- Holds one drive unit at the side of a two-sided fork, at the hip of a walking robot.
- Origin: the drive's axis, on the front face of its flange; the output points to +z.
- The drive has a 78 mm nose 6 mm high, and a 96 mm flange 7 mm thick behind z = 0. Its flange has six M4 threads on a 44 mm radius, starting at 30°, and a 4 mm dowel at 180°, 4 mm proud.
- The fork's back is a plate from x = -73 to -63, 92 mm wide. Its edge lies at z = 0, with four M5 threads at x = -68, y = ±28 and ±40.
- A thigh turns in front, from z = 7 on.
- Reaction torque: up to 204 N m about the drive's axis.
- Wet, cold surroundings; eight per year.

The drive's torque has to get into the edge of a 10 mm plate, and four M5 screws alone would have to hold it by friction. I therefore cut a step across the root. The cheek is 14 mm thick, but over the plate's edge only 8 mm remains, and the step butts against the plate's inner face. Torque then presses on that shoulder as well.

Round the drive, a 6 mm web carries the flange, with a 78 mm bore for the nose. It ends level with the nose and 1 mm short of the thigh. The M4 heads are countersunk to keep that gap. Behind the web, a ring 3.7 mm thick surrounds the flange and stiffens the web. The outline runs from a 52 mm radius by tangents to the 92 mm root.

I mill it from 7075 plate: the drive's seat from one side, the shoulder and countersinks from the other. Eight a year justify no casting.

CAD program (CadQuery, mm):

```python
"""Fork cheek."""

from math import acos, atan2, cos, degrees, hypot, radians, sin
import cadquery as cq

CLEAR = {3: 3.4, 4: 4.5, 5: 5.5, 6: 6.6}
SINK = 2.24  # ISO 10642 head, in diameters
SLIP = 0.015  # added to the radius of a dowel's hole
NOSE_R = 39
FLANGE_R = 48
FLANGE_BOLT_R = 44
FLANGE_DOWEL = 4
MOUNT_T = 6
FORK_X = 73
FORK_T = 10
FORK_H = 92
CHEEK_T = 14
CHEEK_R = 52


def polar(radius, angle):
    return (radius * cos(radians(angle)), radius * sin(radians(angle)))


def circle_of(radius, count, start=0):
    return [polar(radius, start + 360 * k / count) for k in range(count)]


def above(z):
    return cq.Workplane("XY", origin=(0, 0, z))


FLANGE_BOLTS = circle_of(FLANGE_BOLT_R, 6, 30)
FLANGE_PIN = (-FLANGE_BOLT_R, 0)
CHEEK_BOLTS = (-40, -28, 28, 40)


def lug_outline(radius, reach, half, z):
    """Round at the origin, with a straight root at x = -reach."""
    touch = degrees(atan2(half, -reach) - acos(radius / hypot(reach, half)))
    return (
        above(z)
        .moveTo(*polar(radius, touch))
        .lineTo(-reach, half)
        .lineTo(-reach, -half)
        .lineTo(*polar(radius, -touch))
        .threePointArc((radius, 0), polar(radius, touch))
        .close()
    )


cheek = (
    lug_outline(CHEEK_R, FORK_X, FORK_H / 2, MOUNT_T)
    .extrude(-CHEEK_T)
    # this shoulder helps the screws to hold the drive's torque
    .copyWorkplane(above(0))
    .moveTo(FORK_T / 2 - FORK_X, 0)
    .rect(FORK_T, 2 * CHEEK_R)
    .cutBlind(MOUNT_T)
    # Bore for a unit's nose and recess for its flange
    .copyWorkplane(above(0))
    .circle(NOSE_R)
    .cutBlind(MOUNT_T)
    .copyWorkplane(above(0))
    .circle(FLANGE_R + 0.3)
    .cutBlind(-CHEEK_T)
    .copyWorkplane(above(MOUNT_T))
    .pushPoints(FLANGE_BOLTS)
    .cskHole(CLEAR[4], SINK * 4, 90)
    .pushPoints([FLANGE_PIN])
    .hole(FLANGE_DOWEL + 2 * SLIP)
    .pushPoints([(FORK_T / 2 - FORK_X, y) for y in CHEEK_BOLTS])
    .hole(CLEAR[5])
)

result = cheek
```
